On a gantry's carriage, the moving end of a cable chain has to be carried in front of an upright guard plate and towed along with it. The guard has two M5 threads, one 22 mm above the other; take the lower one, at the guard's front face, as datum. The chain's end link is 90 mm wide and lies flat, its underside 115 mm up and its middle 63 mm forward. It is held by two M5 screws from above, 56 mm apart in the forward direction. A fixed tray wall passes 8 mm in front of the guard and rises to 18 mm below the datum; nothing may touch it as the carriage travels at 1 m/s. Chain and leads load the part with up to 100 N. Forty are made a year.

A single bend connects an upright face with a level one, so this is a strip of 5 mm S235, 60 mm wide, laser-cut and folded once. The upright leg is 125 mm high. It ends 10 mm below the lower screw, which leaves 8 mm above the tray's wall.

The top leg reaches 112 mm forward and supports the end link under both of its screws, at 35 and 91 mm. Their M5 threads are tapped straight into the sheet: 5 mm gives one diameter of thread, so no nuts have to be held under the chain. The upright has plain 5.5 mm holes for the screws into the guard.

With 100 N at 63 mm, the section through those holes sees 6,300 / 227 = 28 MPa. The inside bend radius equals the sheet's thickness.

The model, in CadQuery:

```python
"""Chain post.

The origin lies on the guard's front face, at the upright's lower end, 10 mm below the lower screw; z is up, and forward is -y.
"""

import math
import cadquery as cq

CLEAR = {4: 4.5, 5: 5.5, 6: 6.6, 8: 9, 10: 11, 12: 13.5, 16: 18, 20: 24}
Y_TRAY_T, Y_TRAY_Y, Y_TRAY_Z = 3, -430, 2545
Y_CHAIN_H, Y_CHAIN_PITCH, Y_CHAIN_TURN = 35, 40, 8
Y_CHAIN_HOLES = ((0, -28), (0, 28))
Y_CHAIN_R = Y_CHAIN_PITCH / 2 / math.sin(math.pi / 2 / Y_CHAIN_TURN)
Y_CHAIN_Z = Y_TRAY_Z + Y_TRAY_T + Y_CHAIN_H / 2 + Y_CHAIN_R
CARRIAGE_FRONT = -362
GUARD_T = 5
CHAIN_POST_W, CHAIN_POST_Z, CHAIN_POST_T, CHAIN_POST_REACH = 60, 2628, 5, 112
CHAIN_POST_SCREWS = (2638, 2660)

CHAIN_POST_Y = CARRIAGE_FRONT - GUARD_T
CHAIN_POST_H = Y_CHAIN_Z + Y_CHAIN_R - Y_CHAIN_H / 2 - CHAIN_POST_Z
CHAIN_POST_LINE = [
    (0, 0),
    (0, CHAIN_POST_H),
    (-CHAIN_POST_REACH, CHAIN_POST_H),
    (-CHAIN_POST_REACH, CHAIN_POST_H - CHAIN_POST_T),
    (-CHAIN_POST_T, CHAIN_POST_H - CHAIN_POST_T),
    (-CHAIN_POST_T, 0),
]

# Sheet folded about a line along x, with an inside radius of one thickness
post = (
    cq.Workplane("YZ")
    .polyline(CHAIN_POST_LINE)
    .close()
    .extrude(CHAIN_POST_W / 2, both=True)
    .edges(">Y and >Z")
    .fillet(2 * CHAIN_POST_T)
    .edges(cq.selectors.NearestToPointSelector((0, -CHAIN_POST_T, CHAIN_POST_H - CHAIN_POST_T)))
    .fillet(CHAIN_POST_T)
)

# Screw holes in the upright
post = (
    post.copyWorkplane(cq.Workplane("XZ"))
    .pushPoints([(0, z - CHAIN_POST_Z) for z in CHAIN_POST_SCREWS])
    .circle(CLEAR[5] / 2)
    .cutBlind(CHAIN_POST_T)
)

# Holes for the chain's end in the top flange
post = (
    post.copyWorkplane(cq.Workplane("XY", origin=(0, 0, CHAIN_POST_H)))
    .pushPoints([(0, Y_TRAY_Y - CHAIN_POST_Y + y) for _, y in Y_CHAIN_HOLES])
    .circle(5 / 2)
    .cutBlind(-CHAIN_POST_T)
)

result = post
```
